- Job: the soft inner layer of a belt that carries a 1.9 kg walking aid on a small child, over thin clothes.
- Waists from 480 to 580 mm; the belt closes in front with separate webbing.
- Datum: over the walking aid's hip axis, midway between the sides, at the belt's middle height in front; x rearward, y sideways, z up. It lies 14 mm behind the middle of the belt's depth.
- A stiff layer lies against the pad's outside: flat sides at y = ±91, flat back at x = 64, rear corners of radius 30.
- M3 screw heads, 5.7 across and 1.7 high, stand inward from that layer. On each side they are at x = -21 and 30, z = ±14; at the back at y = ±47.5, z = -16 and 26.
- No screw head may touch the child.
- A sewn tape, 1 mm thick and folded over the edge, will cover 7 mm of the upper and lower edges on both faces, and must miss the screws.
- 50 a year.

The pad has to keep twelve screw heads off the child and fit a range of waists. I cut it from 5 mm cloth-faced foam, flat, and form it round the waist; 50 a year don't pay for a moulded cushion.

Each head lies in a 7 mm hole and ends 3.3 mm below the skin side.

The pad is 66 mm high in front. At the back the upper edge rises by 12 mm, to 78. At the front height, the edge tape would reach down to z = 26 and run across the upper rear screws. With the rise it ends at z = 38, and the holes end at 29.5.

The ends don't meet but overlap, by 25 mm as drawn. The right end runs 7.2 mm further in than the left, so two 5 mm layers pass with 2.2 mm between them and slide as the belt is drawn in. At the edges the tape, 1 mm on each layer, leaves 0.2 mm of that.

CAD program (FreeCAD, mm):

```python
"""Waist pad."""

import math
import FreeCAD as App
import Part
from FreeCAD import Vector

BELT_Y, BELT_FRONT, BELT_BACK, FRONT_R, BACK_R = 91, -92, 64, 62, 30    # the pad's outer face
BELT_H = 66
BELT_T = 5
RISE = 12
RAMP = (11, 31)
RAMP_R = 10
BELT_ENDS = (12, -13)
BELT_LAP = 7.2
PAD_HOLE_D = 7
RAIL_SCREWS = [(x, z) for x in (-21, 30) for z in (-14, 14)]
BOX_SCREWS = [(y, z) for y in (-47.5, 47.5) for z in (-16, 26)]                 # from the belt's middle


def polar(radius, angle, centre=(0, 0)):
    return centre[0] + radius * math.cos(math.radians(angle)), centre[1] + radius * math.sin(math.radians(angle))


FRONT_RADII = [FRONT_R, FRONT_R - BELT_LAP]
FRONT_CORNERS = [(BELT_FRONT + FRONT_R, side * (BELT_Y - radius)) for side, radius in zip((-1, 1), FRONT_RADII)]
BACK_CORNERS = [(BELT_BACK - BACK_R, side * (BELT_Y - BACK_R)) for side in (-1, 1)]


def belt_way(depth, z):
    """All round, this far inside the pad's outer face. In front the right end slides inside the left, for waists of 480 to 580."""
    corners = [(FRONT_CORNERS[0], FRONT_RADII[0], 180), (BACK_CORNERS[0], BACK_R, 270),
               (BACK_CORNERS[1], BACK_R, 0), (FRONT_CORNERS[1], FRONT_RADII[1], 90)]
    edges = []
    last = Vector(BELT_FRONT + depth, BELT_ENDS[0], z)
    for centre, radius, angle in corners:
        start, middle, end = [Vector(*polar(radius - depth, angle + turn, centre), z) for turn in (0, 45, 90)]
        edges += [Part.LineSegment(last, start).toShape(), Part.Arc(start, middle, end).toShape()]
        last = end
    edges.append(Part.LineSegment(last, Vector(BELT_FRONT + BELT_LAP + depth, BELT_ENDS[1], z)).toShape())
    return edges


def under_edge(height):
    """All that lies under an edge of the belt that rises towards the back."""
    points = [(-120, height), (RAMP[0], height), (RAMP[1], height + RISE), (120, height + RISE), (120, -80), (-120, -80)]
    profile = Part.makePolygon([Vector(x, -120, z) for x, z in points + points[:1]])
    solid = Part.Face(profile).extrude(Vector(0, 240, 0))
    bends = [Vector(x, 0, z) for x, z in points[1:3]]
    edges = [e for e in solid.Edges if any(e.CenterOfMass.distanceToPoint(p) < 0.01 for p in bends)]
    return solid.makeFillet(RAMP_R, edges)


def belt_layer(thickness, height):
    z = -height / 2
    left_end, right_end = [Part.LineSegment(Vector(x, y, z), Vector(x + thickness, y, z)).toShape()
                           for x, y in zip((BELT_FRONT, BELT_FRONT + BELT_LAP), BELT_ENDS)]
    section = Part.Face(Part.Wire(belt_way(0, z) + [right_end] + belt_way(thickness, z)[::-1] + [left_end]))
    return section.extrude(Vector(0, 0, height + 2 * RISE)).common(under_edge(height / 2))


def belt_screws():
    """Where the screws at the sides and at the back pass the belt, each with its direction towards the wearer."""
    rails = [(Vector(x, side * BELT_Y, z), Vector(0, -side, 0)) for side in (-1, 1) for x, z in RAIL_SCREWS]
    return rails + [(Vector(BELT_BACK, y, z), Vector(-1, 0, 0)) for y, z in BOX_SCREWS]


hole_length = 2 * BELT_T + 2
holes = [Part.makeCylinder(PAD_HOLE_D / 2, hole_length, point - direction * (hole_length / 2), direction)
         for point, direction in belt_screws()]

result = belt_layer(BELT_T, BELT_H).cut(holes)
Part.show(result)
```
